This part closes the top of a wafer turntable's motor housing, so that nothing falls into the windings or onto the magnets, which end 11 mm below the rim. With the rim's top face and the turning axis as datum, the rim reaches from 90 to 100 mm radius, is cut flat on one side at 99 mm, and has M3 threads on a 190 mm circle at 22.5°, 112.5°, 202.5° and 292.5° from the middle of that flat; screw pockets outside it come in to 100.6 mm radius. A 55 mm hub neck turns through the middle at up to 120 rpm, with the hub's disc 4 mm above the rim and turning screw heads 1 mm below it, in falling clean air, and the 150 made each year must stand sideways stops of 70 m/s².

Screw heads turn 1 mm below the rim and the hub's disc turns 4 mm above it, so the lid is flat, without a collar or folded edge. A 1.9 mm sheet leaves 2.1 mm under the hub.

I choose stainless steel 304. The magnets do not pull it down towards the turning parts, and it needs no coating that could flake. Laser cutting makes the whole outline and all the holes, and the sheet is then tumbled and passivated.

The outside is 198 mm in diameter. It ends level with the housing's flat side and stays 1.6 mm clear of the screw pockets, which remain open. The centre hole is 58 mm, leaving 1.5 mm round the turning neck.

Four 3.4 mm holes take the M3 screws, with 2.3 mm of sheet outside them. The lid weighs about 0.42 kg, so the hardest stop gives 0.42 x 70 = 29.4 N, shared by four screws.

The model, in CadQuery:

```python
"""Lid."""

from math import cos, radians, sin
import cadquery as cq


def polar(r, angle):
    return r * cos(radians(angle)), r * sin(radians(angle))


def bolt_circle(d, n, start=0):
    return [polar(d / 2, start + 360 * i / n) for i in range(n)]


CLEAR = {3: 3.4, 4: 4.5, 5: 5.5, 6: 6.6}
LID_T, LID_HOLES = 1.9, bolt_circle(190, 4, 22.5)
SOCKET_X = 99
NECK_D = 56

result = (
    cq.Workplane("XY")
    .circle(SOCKET_X)
    .circle((NECK_D + 2) / 2)
    .extrude(LID_T)
    .cut(
        cq.Workplane("XY")
        .pushPoints(LID_HOLES)
        .circle(CLEAR[3] / 2)
        .extrude(LID_T)
    )
)
```
